Drive carriers stand in a row, and each must touch the next electrically. This part is the surface on which the neighbour's contacts close. Datum: middle of the drive's front face, at mid-height; x right, y rear, z up; mm.

- Seven sprung domes, 7.7 apart and centred on x 0.6, y -8.4, press upward from below with up to 2 N each, and rub along the surface at every swap.
- It lies in a shallow seat on the underside of a painted casting, at z -4. Air mouths open in the casting ahead of y -10.1 and must stay free.
- The current leaves to a plated steel frame behind the casting, by way of another strip's 4 wide ears on two 2.2 pegs at x -14.5 and 15, z 0.
- Air vents between the pegs and to either side of them reach down to z -2.5.
- Indoor air; 200,000 a year.

Paint insulates, so the contact face has to be a metal that stays bare and stands rubbing. I use 0.15 mm stainless 304 strip, adhesive-backed, pierced, blanked and bent once.

The flat runs from x -24.8 to 27.5, at least 2.3 mm past the centres of the outer domes. Its front edge is at y -9.9, which is 1.5 mm ahead of the domes' centres and still short of the air mouths.

At the rear, the strip turns up with an inner radius of 0.3 mm. This web is 1.5 mm high and ends at z -2.5, level with the bottom of the vents. Only two ears go higher, 4 mm wide, with 2.3 mm holes for the pegs. There they lie against the other strip's ears and are clamped with them, so the current does not depend on the adhesive.

The part in CadQuery (millimetres):

```python
"""EMI land."""

import cadquery as cq

CARRIER_T = 8
MID = CARRIER_T / 2
SHEET_T = 0.8
CROSS_Y = 0  # rear face of the steel frame's front wall, which lies on the drive's front face
EAR_X = (-14.5, 15)  # pegs that hold the ears of this strip and of the other
PEG_HOLE_D = 2.3
BODY_REAR = CROSS_Y - SHEET_T
EMI_T = 0.15
EAR_W = 4
LAND_X = (-24.8, 27.5)
LAND_Y = -9.9
LAND_R = 0.3
LAND_WEB = 1.5
LAND_REAR = BODY_REAR - EMI_T


def across(y):
    """The upright plane at y, facing the front."""
    return cq.Workplane("XZ", origin=(0, y, 0))


y, z, top = LAND_REAR - EMI_T, EMI_T - MID, EAR_W / 2
web = LAND_WEB - MID
bend = LAND_R + EMI_T

land = (
    cq.Workplane("YZ", origin=(LAND_X[0], 0, 0))
    .moveTo(LAND_Y, -MID)
    .lineTo(LAND_REAR - bend, -MID)
    .radiusArc((LAND_REAR, bend - MID), -bend)
    .lineTo(LAND_REAR, web)
    .lineTo(y, web)
    .lineTo(y, z + LAND_R)
    .radiusArc((y - LAND_R, z), LAND_R)
    .lineTo(LAND_Y, z)
    .close()
    .extrude(LAND_X[1] - LAND_X[0])
)

# its ears lie on the other strip's
ears = (
    across(LAND_REAR)
    .pushPoints([(x, (web + top) / 2) for x in EAR_X])
    .rect(EAR_W, top - web)
    .extrude(EMI_T)
)
holes = (
    across(LAND_REAR)
    .pushPoints([(x, 0) for x in EAR_X])
    .circle(PEG_HOLE_D / 2)
    .extrude(EMI_T)
)

result = land.union(ears).cut(holes)
```
